This is the front body of a flat servo motor, 2,000 a year; heights run from the shaft's nose. It enters a machine seat of 114 H7 (5 to 10 mm) and 122 H7 (10 to 19 mm), held by six M5 screws on 102 mm from the front. Inside sit a 55 x 7 mm shaft seal, open to gear grease at 5 mm; a 58 x 7 mm bearing at 17.5 mm on a 3 mm wave washer; and a steel core, 105.1 mm across, from 27 to 52 mm, shrunk in and clocked by a 4 mm pin at radius 53.3 mm. Coil heads reach 6.4 mm in front of the core. A bearing plate with a 118 mm bore closes the rear at 50.5 mm, with an O-ring, six M3 screws on 110 mm and a 3 mm dowel. The bearing brings 1,720 N sideways, the plate's screws pull 3,600 N, and the core twists the body with 7.5 N m at the peak current of 18 A. The rotor's air gap is 0.4 mm.

The front has to be thick for blind M5 threads, and the inside needs a deep trough for the coil heads. I cast it in A356 by gravity in a steel die and leave the trough as cast, with six ribs from the bearing hub to the wall.

A 0.4 mm air gap needs core and bearing on one axis, so core bore, bearing seat and spigot are turned in one chucking. A web with a 50 mm hole parts the seal from the wave washer. The ledge outside the trough lies at 18 mm, which leaves at least 1.2 mm over the M5 drill points, so no grease gets in through them.

Shrinking the core in swells the spigot, so it is turned 0.06 mm smaller, to 117.89 mm. The M3 threads beside the core have only 1.0 mm of wall inside and 1.2 mm to the O-ring groove, which is why they aren't M4. The rim also has four shallow scallops.

The model, in FreeCAD:

```python
"""Housing."""

import math
import FreeCAD as App
import Part
from FreeCAD import Vector

LENGTH = 95.5
BODY_D = 122
COVER_H = 30
BAND_H = 15
RIM_D, RIM_H = 126, 6
FLANGE_H = 15  # the rim, and a pilot of 122 h7 under it
PILOT_D, PILOT_H = 114, 5  # front pilot, h7
NOSE_H = 5
SPIGOT_D, SPIGOT_H, SPIGOT_PLAY = 118, 5, 0.05
SPIGOT_SWELL = 0.06  # the housing's spigot is turned smaller by what it grows as the stator is shrunk in
SEAM = 0.1  # the rims stay open by this much, so that the screws clamp the spigots' end faces
LEAD_IN, EDGE = 0.5, 0.3  # chamfers of seats, and of edges that a hand meets
O_RING_CORD = 1.5
O_RING_SQUEEZE, GROOVE_W, GROOVE_AT = 0.15, 2, 2.2  # fitted with silicone grease; the groove's middle above the seam
GROOVE_D = SPIGOT_D - 2 * O_RING_CORD * (1 - O_RING_SQUEEZE)
SEAL_LEAD, SEAL_LEAD_ANGLE = 1.1, 20  # at the mouth of each seal's seat, to ISO 6194
Z_FLANGE = NOSE_H + PILOT_H
Z_RIM = Z_FLANGE + FLANGE_H
Z_COVER = LENGTH - COVER_H
Z_BAND = Z_COVER - BAND_H
Z_HOUSING = Z_BAND + SPIGOT_H
WALL_DRAFT, HOLLOW_DRAFT = 1, 2
NECK_H = 3  # turned neck between the cast wall and the rim
SCALLOP_D, SCALLOP_CIRCLE, SCALLOP_DEPTH = 9, 132, 4.5
SCALLOPS, SCALLOP_ANGLE = 4, 75
MOUNT_M, MOUNT_CIRCLE, MOUNTS, MOUNT_ANGLE, MOUNT_THREAD, MOUNT_DEPTH = 5, 102, 6, 30, 8, 11  # mounting threads
FRONT_SEAL_OD = 55
SEAL_DEPTH = 7.3
WEB_D, Z_WEB = 50, 14.5  # the web between seal and wave washer
FRONT_HUB_D, Z_FRONT_HUB = 66, 25.5
Z_FLOOR, FLOOR_D, Z_LEDGE, SHOULDER_D, CAST_FILLET = 12, 91, 18, 101, 1.5  # the cast hollow
RIBS, RIB_W, RIB_H = 6, 5, 5
TIE_CIRCLE = 110
TIES = 6
TIE_ANGLE = 45
TIE_THREAD = 6.5
TIE_DEPTH = 8.5
DOWEL_D = 3
DOWEL_IN = 5
DOWEL_ANGLE = 315
STATOR_PIN_D = 4
STATOR_PIN_L = 10
STATOR_PIN_R = 53.3
STATOR_PIN_ANGLE = 180
Z_STATOR_PIN = Z_HOUSING - STATOR_PIN_L - LEAD_IN
FRONT_BEARING = (45, 58, 7, 3.6, 22)  # 6809-2Z, floats on the wave washer
STATOR_D = 105
Z_STACK = 27
THREADS = {3: (0.5, 2.5, 3.4), 4: (0.7, 3.3, 4.5), 5: (0.8, 4.2, 5.5)}


def polar(radius, angle):
    return radius * math.cos(math.radians(angle)), radius * math.sin(math.radians(angle))


def lean(height, angle):
    """How far a drafted wall moves over a height."""
    return height * math.tan(math.radians(angle))


def half_section(*corners):
    """A face to revolve about z. A corner is (diameter, z), with a chamfer as a third size, or a radius as a negative one."""
    points = [Vector(d / 2, 0, z) for d, z, *_ in corners]
    edges, ends = [], []
    for i, corner in enumerate(corners):
        point = points[i]
        if len(corner) == 2:
            ends.append((point, point))
            continue
        size = corner[2]
        back = (points[i - 1] - point).normalize()
        ahead = (points[(i + 1) % len(points)] - point).normalize()
        if size > 0:
            start, end = point + back * size, point + ahead * size
            edges.append(Part.LineSegment(start, end).toShape())
        else:
            radius, half = -size, back.getAngle(ahead) / 2
            reach = radius / math.tan(half)
            start, end = point + back * reach, point + ahead * reach
            middle = point + (back + ahead).normalize() * (radius / math.sin(half) - radius)
            edges.append(Part.Arc(start, middle, end).toShape())
        ends.append((start, end))
    for i in range(len(ends)):
        edges.append(Part.LineSegment(ends[i - 1][1], ends[i][0]).toShape())
    return Part.Face(Part.Wire(Part.sortEdges(edges)[0]))


def turned(*corners):
    """The solid of a half section, revolved about z."""
    return Part.makeSolid(half_section(*corners).revolve(Vector(0, 0, 0), Vector(0, 0, 1), 360))


def around(shape, radius, count, angle=0):
    """Copies of a shape, evenly spaced on a circle about z."""
    moved = shape.translated(Vector(radius, 0, 0))
    return [moved.rotated(Vector(0, 0, 0), Vector(0, 0, 1), angle + i * 360 / count) for i in range(count)]


def blind_thread(m, thread, depth):
    """A tapped hole down from z = 0: the thread at its major diameter, the drill's hole and its point beyond."""
    drill = THREADS[m][1]
    return turned((0, 0), (0, -depth - lean(drill / 2, 20)), (drill, -depth), (drill, -thread), (m, -thread), (m, 0))


def seal_mouth(d):
    return d + 2 * lean(SEAL_LEAD, SEAL_LEAD_ANGLE)


def spigot_corners(z, swell=0):
    """The outline of a body spigot that stands on the seam at z, with its O-ring groove, from the rim inward."""
    d, low, high = SPIGOT_D - SPIGOT_PLAY - swell, z + GROOVE_AT - GROOVE_W / 2, z + GROOVE_AT + GROOVE_W / 2
    return [(BODY_D, z - SEAM), (d, z - SEAM), (d, low), (GROOVE_D, low), (GROOVE_D, high), (d, high), (d, z + SPIGOT_H, LEAD_IN)]


def housing_wall_d(z):
    return BODY_D + 2 * lean(Z_BAND - SEAM - z, WALL_DRAFT)


def rectangle(length, width, z):
    x, y = length / 2, width / 2
    return Part.makePolygon([Vector(-x, -y, z), Vector(x, -y, z), Vector(x, y, z), Vector(-x, y, z), Vector(-x, -y, z)])


def housing_hollow():
    """The ribbed trough round the front bearing's hub, which stays as cast."""
    top = Z_STACK + 2
    hollow = turned(
        (FRONT_HUB_D - 2 * lean(top - Z_FRONT_HUB, HOLLOW_DRAFT), top),
        (FRONT_HUB_D + 2 * lean(Z_FRONT_HUB - Z_FLOOR, HOLLOW_DRAFT), Z_FLOOR, -CAST_FILLET),
        (FLOOR_D, Z_FLOOR, -CAST_FILLET),
        (FLOOR_D + 2 * lean(Z_LEDGE - Z_FLOOR, HOLLOW_DRAFT), Z_LEDGE, -CAST_FILLET),
        (SHOULDER_D - 2 * lean(Z_STACK - Z_LEDGE, HOLLOW_DRAFT), Z_LEDGE, -CAST_FILLET),
        (SHOULDER_D + 2 * lean(top - Z_STACK, HOLLOW_DRAFT), top))
    rib_l = (FLOOR_D - FRONT_HUB_D) / 2 + RIB_W
    narrowing = 2 * lean(RIB_H, 2 * HOLLOW_DRAFT)
    rib = Part.makeLoft([
        rectangle(rib_l, RIB_W, Z_FLOOR),
        rectangle(rib_l - narrowing, RIB_W - narrowing, Z_FLOOR + RIB_H)], True, True)
    return hollow.cut(around(rib, (FRONT_HUB_D + FLOOR_D) / 4, RIBS))


z_neck, z_seal = Z_RIM + NECK_H, NOSE_H + SEAL_DEPTH
housing = turned(
    (FRONT_SEAL_OD, NOSE_H + SEAL_LEAD), (seal_mouth(FRONT_SEAL_OD), NOSE_H), (PILOT_D, NOSE_H, LEAD_IN), (PILOT_D, Z_FLANGE), (BODY_D, Z_FLANGE, LEAD_IN),
    (BODY_D, Z_RIM - RIM_H), (RIM_D, Z_RIM - RIM_H, EDGE), (RIM_D, Z_RIM, EDGE),
    (BODY_D, Z_RIM), (BODY_D, z_neck), (housing_wall_d(z_neck), z_neck),
    *spigot_corners(Z_BAND, SPIGOT_SWELL),
    (STATOR_D, Z_HOUSING, LEAD_IN), (STATOR_D, Z_STACK), (FLOOR_D, Z_STACK), (FLOOR_D, Z_FRONT_HUB),
    (FRONT_BEARING[1], Z_FRONT_HUB, LEAD_IN), (FRONT_BEARING[1], Z_WEB),
    (WEB_D, Z_WEB), (WEB_D, z_seal), (FRONT_SEAL_OD, z_seal))
housing = housing.cut(housing_hollow())

scallop = Part.makeCylinder(SCALLOP_D / 2, SCALLOP_DEPTH, Vector(0, 0, Z_RIM - SCALLOP_DEPTH))
housing = housing.cut(around(scallop, SCALLOP_CIRCLE / 2, SCALLOPS, SCALLOP_ANGLE))

tie_hole, mount_hole = blind_thread(3, TIE_THREAD, TIE_DEPTH), blind_thread(MOUNT_M, MOUNT_THREAD, MOUNT_DEPTH)
tie_hole = tie_hole.translated(Vector(0, 0, Z_HOUSING))
mount_hole = mount_hole.rotated(Vector(0, 0, 0), Vector(1, 0, 0), 180).translated(Vector(0, 0, NOSE_H))
dowel_hole = Part.makeCylinder(
    DOWEL_D / 2, DOWEL_IN + LEAD_IN, Vector(*polar(TIE_CIRCLE / 2, DOWEL_ANGLE), Z_HOUSING - DOWEL_IN - LEAD_IN))
stator_pin_hole = Part.makeCylinder(
    STATOR_PIN_D / 2, Z_HOUSING - Z_STATOR_PIN, Vector(*polar(STATOR_PIN_R, STATOR_PIN_ANGLE), Z_STATOR_PIN))
housing = housing.cut(
    around(tie_hole, TIE_CIRCLE / 2, TIES, TIE_ANGLE)
    + around(mount_hole, MOUNT_CIRCLE / 2, MOUNTS, MOUNT_ANGLE)
    + [dowel_hole, stator_pin_hole])

result = housing.removeSplitter()
Part.show(result)
```
